- Last gear of a toy's wheel drive; it turns the axle at 1/2.5 of the pinion's speed, about 125 rpm.
- Datum: the shoulder on the axle, where its 2.0 mm middle steps down to a knurled 1.2 mm end. Distances run toward that end.
- Pinion: nylon, 10 teeth, module 0.3, 20 degrees, profile shift +0.3; its axis is 5.25 mm away, and its teeth span −0.7 to 2.9 mm. A larger gear, 7.8 mm across, sits on the same axis from −0.7 mm outward.
- The wall of the gear case is at 3.1 mm, and the axle's end runs in it. The case leaves a radius of 4.3 mm.
- Worst torque, when a child pushes the toy: 8 N·mm.
- Greased, indoors. 400,000 a year.

The ratio asks for 25 teeth. The pinion is shifted by +0.3, so this gear takes −0.3 and the centres stay at 5.25 mm. That makes it 7.9 mm over the tips, inside the 4.3 mm radius of the case.

Acetal suits a nylon pinion and holds a press fit. The gear is injection moulded, with a bore of 1.14 mm that is pressed over the knurl up to the shoulder.

The teeth are 2.6 mm wide. At 8 N·mm they carry 8 / 3.75 = 2.1 N. If one tooth takes it all at its tip, 0.67 mm above a root 0.43 mm thick, that is 6 × 2.1 × 0.67 / (2.6 × 0.43²), about 18 MPa, under a third of acetal's strength of some 60 MPa. They start at the shoulder, 0.7 mm clear of the larger gear next door.

On the far side a 3.6 mm boss stands 0.3 mm proud. It alone meets the case wall, with 0.2 mm of float, so the teeth never rub there. The moulding gate lies in the other face, in a pit 0.5 mm deep that keeps its stub below the surface.

CAD program (FreeCAD, mm):

```python
"""Output gear. z = 0 is the face of the boss; the axle's shoulder lies at z = 2.9, so z runs against the distances of the brief."""

from math import acos, cos, pi, radians, sin, tan

import FreeCAD as App
import Part
from FreeCAD import Vector

MODULE, PRESSURE, BACKLASH, SHIFT = 0.3, 20, 0.06, 0.3
OUTPUT_TEETH = 25
GEAR_END_D = 1.2
OUTPUT_W = 2.6
OUTPUT_BOSS = 0.3
LEAD = pi * MODULE
TIGHT = 0.06
GATE_PIT_D = 1.2
GATE_PIT_H = 0.5
GATE_R = 2.2


def post(x, y, z0, z1, d, draft=0.0):
    """A round boss or core pin along z: d at z0, growing by its draft toward z1."""
    base, axis, length = Vector(x, y, z0), Vector(0, 0, z1 - z0), abs(z1 - z0)
    if not draft:
        return Part.makeCylinder(d / 2, length, base, axis)
    return Part.makeCone(d / 2, d / 2 + length * tan(radians(draft)), length, base, axis)


def gear_outline(teeth, shift=0.0, gap_first=False, backlash=BACKLASH, dedendum=1.25):
    """Involute teeth, thinned for backlash; a tooth or a gap lies on +x."""
    angle, pitch_r = radians(PRESSURE), MODULE * teeth / 2
    base, tip, root = pitch_r * cos(angle), pitch_r + MODULE * (1 + shift), pitch_r - MODULE * (dedendum - shift)
    tip -= 0.03 if shift > 0 else 0  # keeps a land on the pinion's teeth
    involute = lambda a: tan(a) - a
    half = lambda r: (LEAD / 2 + 2 * shift * MODULE * tan(angle) - backlash / 2) / (2 * pitch_r) + involute(angle) - involute(acos(min(base / r, 1)))
    at = lambda r, a: Vector(r * cos(a), r * sin(a), 0)
    low, step = max(base, root + 0.05), 2 * pi / teeth
    edges = []
    for k in range(teeth):
        mid = (k + 0.5 * gap_first) * step
        rise = [at(r, mid - half(r)) for r in (low, (low + tip) / 2, tip)]
        fall = [at(r, mid + half(r)) for r in (tip, (low + tip) / 2, low)]
        root_start, root_end = at(root, mid - half(low)), at(root, mid + half(low))
        edges.append(Part.LineSegment(root_start, rise[0]).toShape())
        edges.append(Part.Arc(*rise).toShape())
        edges.append(Part.Arc(rise[-1], at(tip, mid), fall[0]).toShape())
        edges.append(Part.Arc(*fall).toShape())
        edges.append(Part.LineSegment(fall[-1], root_end).toShape())
        edges.append(Part.Arc(root_end, at(root, mid + step / 2), at(root, mid + step - half(low))).toShape())
    return Part.Face(Part.Wire(edges))


def bore(d, z0, z1, lead=0.25):
    """A through bore on the z axis with a lead-in at each end."""
    return [post(0, 0, z0, z1, d), post(0, 0, z0 + lead, z0, d, 45), post(0, 0, z1 - lead, z1, d, 45)]


def gate_pit(x, face):
    """The pit for a pin gate, sunk below the surface at z = face."""
    return post(x, 0, face - GATE_PIT_H, face, GATE_PIT_D, 5)


outline = gear_outline(OUTPUT_TEETH, -SHIFT, gap_first=True)
gear = outline.translated(Vector(0, 0, OUTPUT_BOSS)).extrude(Vector(0, 0, OUTPUT_W))
gear = gear.fuse(Part.makeCylinder(1.8, 1)).removeSplitter()
gear = gear.cut(gate_pit(GATE_R, OUTPUT_BOSS + OUTPUT_W))
for tool in bore(GEAR_END_D - TIGHT, 0, OUTPUT_BOSS + OUTPUT_W, 0.2):
    gear = gear.cut(tool)

result = gear.removeSplitter()
Part.show(result)
```
